Each arm of a hair straightener is closed on its inner side by a cover, which also seats the opening spring. Dimensions in mm; x from the pivot, z from the plane where the arms meet.

- Lies on the handle's rim at z 3.5; the handle is at least 26.8 wide outside and 23.6 inside.
- Pilot bores for 2.2 screws (heads 4.2 x 1.8) open at x 22 and 121.3, y ±7.7, behind faces at z 5.2.
- Spring: 6.8 outside, centred at x 15.5, end at z 8.5. It pushes with 14 N when the arms stand 13° apart and 23 N when shut.
- The hinge sweeps a radius of 8.7 round the pivot.
- A plate at 230 °C begins at x 128.7. Its carrier rests on the cover at z 3.5, from x 126.9 forward.
- In a hard squeeze the two covers must meet once each plate's rear end has sunk 0.6.
- Two per iron: 100,000 a year.

The front edge ends 0.4 mm from a plate at 230 °C, which rules out the usual handle plastics. I use PPS-GF40, injection moulded and sprayed grey, since it comes out brown.

The cover is a 1.7 mm plate with bevelled edges. Lips along both sides, 23.2 mm over their outer faces, locate it inside the handle. Screw wells 6.9 mm across reach back to z 5.2 and sink the heads 0.2 mm below the face.

The spring sits in a tapered cup with a wall of about 1.4 mm. Its floor leans 6.5°, half the opening angle, so it is square to the spring when the arms are open. The cup narrows to about 7.5 mm at the floor, which centres the coil, and widens toward the mouth so that the coil can lean when the arms are open; it straightens as they shut.

Across the front a curved ridge rises to z 0.6. The two ridges meet when both plates' rear ends have sunk by that much, and carry the rest of the squeeze.

CAD program (CadQuery, mm):

```python
"""Inner cover."""

import cadquery as cq

DRAFT, PLAY = 0.7, 0.2
OPEN = 13
RIM = 3.5
NOSE_HALF = 14
CAP_D = 17
HINGE_R = CAP_D / 2 + PLAY
SPRING_X, SEAT_D, SEAT_BORE = 15.5, 11.2, 8.8
SEAT_FLOOR = 8.5
SEAT_BACK = SEAT_FLOOR + 1.5
COVER_FACE, COVER_HALF, COVER_FLAT, COVER_START, COVER_END = 1.8, 13.3, 11.3, HINGE_R + 0.4, 128.3
LABEL, GUARD_RIDGE, GUARD_Z = (52, 113, 8.3), (123.4, 126), 0.6
SCREW_Y, HEAD_BORE = 7.7, 4.6
FRONT_SCREWS = [(121.3, y) for y in (SCREW_Y, -SCREW_Y)]
REAR_SCREWS = [(22, y) for y in (SCREW_Y, -SCREW_Y)]
WELL_D = 6.9
CLEAR_D = 2.4
HEAD_Z = 3.8
WELL_Z = 5.2
LIP_Y = 11.6
BOARD_X = (26, 111.8)


def posts(points, d, z0, z1, taper=DRAFT):
    """Round posts from z0, narrowing by the draft toward z1."""
    return (
        cq.Workplane("XY", origin=(0, 0, z0))
        .pushPoints(points)
        .circle(d / 2)
        .extrude(z1 - z0, taper=taper)
    )


def wells(points, top, seat, floor):
    """Counterbores and clearance holes for the screws of a cover."""
    return posts(points, HEAD_BORE + 0.1, top, seat).union(posts(points, CLEAR_D, seat, floor, taper=0))


def spring_pocket():
    """The spring's seat in a cover; its floor is square to the spring when the arms are open."""
    above = (
        cq.Workplane("XY")
        .box(20, 20, 5, centered=(True, True, False))
        .rotate((0, 0, 0), (0, 1, 0), OPEN / 2)
        .translate((SPRING_X, 0, SEAT_FLOOR))
    )
    return posts([(SPRING_X, 0)], SEAT_BORE + 0.3, 0, SEAT_FLOOR + 1, taper=5.5).cut(above)


edge = [(COVER_HALF, RIM), (COVER_HALF - 0.1, RIM - 0.9), (COVER_FLAT, COVER_FACE)]
cover = (
    cq.Workplane("YZ", origin=(COVER_START, 0, 0))
    .polyline([(-y, z) for y, z in edge] + edge[::-1])
    .close()
    .extrude(COVER_END - COVER_START - 0.4)
)

guard = (
    cq.Sketch()
    .segment((GUARD_RIDGE[0], -NOSE_HALF), (COVER_END, -NOSE_HALF))
    .segment((COVER_END, NOSE_HALF))
    .segment((GUARD_RIDGE[0], NOSE_HALF))
    .arc((GUARD_RIDGE[0], NOSE_HALF), (GUARD_RIDGE[1], 0), (GUARD_RIDGE[0], -NOSE_HALF))
    .assemble()
    .vertices()
    .fillet(1)
    .reset()
)
cover = cover.union(
    cq.Workplane("XY", origin=(0, 0, RIM)).placeSketch(guard).extrude(GUARD_Z - RIM, taper=8)
)

label = (
    cq.Workplane("XY", origin=((LABEL[0] + LABEL[1]) / 2, 0, COVER_FACE))
    .rect(LABEL[1] - LABEL[0], 2 * LABEL[2])
    .extrude(0.25, taper=10)
)
lips = (
    cq.Workplane("XY", origin=((BOARD_X[0] + BOARD_X[1]) / 2, 0, RIM))
    .pushPoints([(0, LIP_Y - 0.5), (0, 0.5 - LIP_Y)])
    .rect(BOARD_X[1] - BOARD_X[0] - 2, 1)
    .extrude(1.5, taper=DRAFT)
)

cover = (
    cover.cut(label)
    .union(lips)
    .union(posts(FRONT_SCREWS + REAR_SCREWS, WELL_D, RIM, WELL_Z))
    .union(posts([(SPRING_X, 0)], SEAT_D + 1, COVER_FACE, COVER_FACE - 0.8, taper=45))
    .union(posts([(SPRING_X, 0)], SEAT_D, RIM, SEAT_BACK, taper=5.5))
    .cut(spring_pocket())
    .cut(wells(FRONT_SCREWS + REAR_SCREWS, 0, HEAD_Z, WELL_Z))
)

result = cover
```
